- End wall of a round motor cover. The cover slides on endwise over a motor that is already in place.
- Datum: the cover's axis, level; y is up.
- The cover's wall is a stainless tube, 305 outside and 302 inside, and ends on this part.
- The motor is 130 square and centred at y = −55. All of it must pass through.
- Its plugs point upward. Their cables leave through the same end, up to y = +110 and 60 to the side.
- No load but handling.
- Solvent wiping, so bare metal is wanted.
- Yearly need: 300.

The opening decides this part. The motor spans y = −120 to +10 and 65 to each side, and the cables need the space above it. One upright window, 140 wide, from y = −125 to +129, passes both with 5 mm round the motor. Its 6 mm corners leave about 11 mm of metal to the disc's edge.

The disc is 311 mm across, 3 mm larger in radius than the tube, which gives a ledge for the fillet weld. Sheet of 3.04 mm keeps this narrow frame flat while it is welded; the material is 304, like the wall it joins, and is passivated afterwards.

It is laser-cut, and a router breaks the edges, since hands and cables pass them. Two 5.5 mm holes, 100 mm to each side of the axis, clamp the disc for that.

The part in CadQuery (millimetres):

```python
"""Drum back."""

import cadquery as cq

SHEET = 3.04
DRUM_D = 305
DRUM_RIM = 3

window = (
    cq.Workplane("XY")
    .center(0, 2)
    .rect(140, 254)
    .extrude(SHEET)
    .edges("|Z")
    .fillet(6)
)

result = (
    cq.Workplane("XY")
    .circle(DRUM_D / 2 + DRUM_RIM)
    .pushPoints([(100, 0), (-100, 0)])  # for clamping
    .circle(5.5 / 2)
    .extrude(SHEET)
    .cut(window)
)
```
